Inside our screw feeder a slow wheel with magnets lifts screws out of the hopper. A small gear motor turns it through one pair of spur gears, and I need the motor's gear.

The wheel is cut already, from acetal: module 1, 52 teeth, 20 degrees, 39 mm from the motor's shaft. It should turn at half the motor's 60 rpm. Distances are from the face of the wall that carries the motor. The wheel's teeth lie from 1 to 7 mm in front of it. The shaft is 4 across with a flat 1.5 from its axis, and ends at 7.65.

When screws jam, the motor stalls with 0.3 N m at its shaft, then reverses. No grease is allowed, since it would get onto the screws. The gear must stay on the shaft through the shaking of the feeder. One per feeder, 400 a year.

Half speed against 52 teeth means 26, and 1 × (52 + 26) / 2 gives the 39 mm centre distance. At a stall the tooth force is 0.3 / 0.013 = 23 N. Over 6 mm of face that bends the teeth with about 11 MPa, which acetal stands well, and it runs without grease. On the wheel's acetal it wears faster than on another plastic, but the teeth pass at only 0.08 m/s.

A mould would not pay at 400 a year, so the blank is turned, the bore broached and the teeth hobbed, with 0.08 taken off their thickness for backlash.

The gear is 7 mm long, from 1 to 8 in front of the wall. It covers the wheel's whole face, and the last millimetre covers the shaft's end.

The bore is 3.9 with a flat 1.5 from the axis. The flat carries the torque in both directions. The 0.1 of interference grips the 4 mm shaft, so the gear needs no screw and no hub.

CAD program (build123d, mm):

```python
"""Scoop pinion. Its z runs toward the wall that carries the motor, whose face lies at z = 26."""

import math
from build123d import *

SIDES = (-1, 1)
CUT = Mode.SUBTRACT
UP = (0, 0, 1)
RIGHT = (1, 0, 0)
REAR = (0, 1, 0)
ON_BASE = (Align.CENTER, Align.CENTER, Align.MIN)
PLASTIC_PRESS = 0.1
PINION_TEETH = 26
SCOOP_GEAR_Y = (19, 25)
SCOOP_MODULE = 1
SCOOP_BACKLASH = 0.08


def polar(radius, angle):
    return radius * math.cos(math.radians(angle)), radius * math.sin(math.radians(angle))


def facing(point, way):
    """A place at point whose z runs along way, with its x level."""
    return Plane(point, RIGHT if abs(way[0]) < 1e-9 else Vector(UP).cross(Vector(way)), way).location


def block(xs, ys, zs, mode=Mode.ADD):
    with Locations((min(xs), min(ys), min(zs))):
        Box(*(abs(b - a) for a, b in (xs, ys, zs)), align=Align.MIN, mode=mode)


def about(middle, half):
    return middle - half, middle + half


def across(axis, at):
    """The sketch plane across an axis. Its coordinates are y, z across X; x, z across Y; x, y across Z."""
    return {"X": Plane.YZ.offset(at), "Y": Plane.XZ.offset(-at), "Z": Plane.XY.offset(at)}[axis]


def rounds(axis, span, d, centres=((0, 0),), mode=Mode.ADD):
    way = {"X": RIGHT, "Y": REAR, "Z": UP}[axis]
    with Locations([facing(across(axis, min(span)).from_local_coords(c), way) for c in centres]):
        Cylinder(d / 2, abs(span[1] - span[0]), align=ON_BASE, mode=mode)


def bores(axis, span, d, centres=((0, 0),)):
    rounds(axis, span, d, centres, CUT)


def gear(plane, module, teeth, backlash, tip=1.0, root=1.25):
    """A sketch of involute teeth at 20 degrees, with a tooth on its x axis."""
    pitch_r, angle = module * teeth / 2, math.radians(20)
    base_r, tip_r, root_r = pitch_r * math.cos(angle), pitch_r + tip * module, pitch_r - root * module

    def flank(r, side, tooth):
        roll = math.acos(min(base_r / r, 1))
        half = (math.pi * module / 2 - backlash) / (2 * pitch_r) + math.tan(angle) - angle - math.tan(roll) + roll
        return polar(r, 360 * tooth / teeth + side * math.degrees(half))

    start_r = max(base_r, root_r)
    with BuildSketch(plane) as sketch:
        with BuildLine():
            for k in range(teeth):
                for s in SIDES:
                    ThreePointArc(*(flank(r, s, k) for r in (start_r, (start_r + tip_r) / 2, tip_r)))
                    if root_r < base_r:
                        Line(flank(root_r, s, k), flank(base_r, s, k))
                ThreePointArc(flank(tip_r, -1, k), flank(tip_r, 0, k), flank(tip_r, 1, k))
                ThreePointArc(flank(root_r, 1, k), flank(root_r, 0, k + 0.5), flank(root_r, -1, k + 1))
        make_face()
    return sketch.sketch


zs = (SCOOP_GEAR_Y[0] - 1, SCOOP_GEAR_Y[1])
with BuildPart() as part:
    extrude(gear(across("Z", zs[0]), SCOOP_MODULE, PINION_TEETH, SCOOP_BACKLASH), zs[1] - zs[0])
    bores("Z", zs, 4 - PLASTIC_PRESS)
    block((1.5, 2.5), about(0, 2), zs)  # flat for the motor's shaft

result = part.part
```
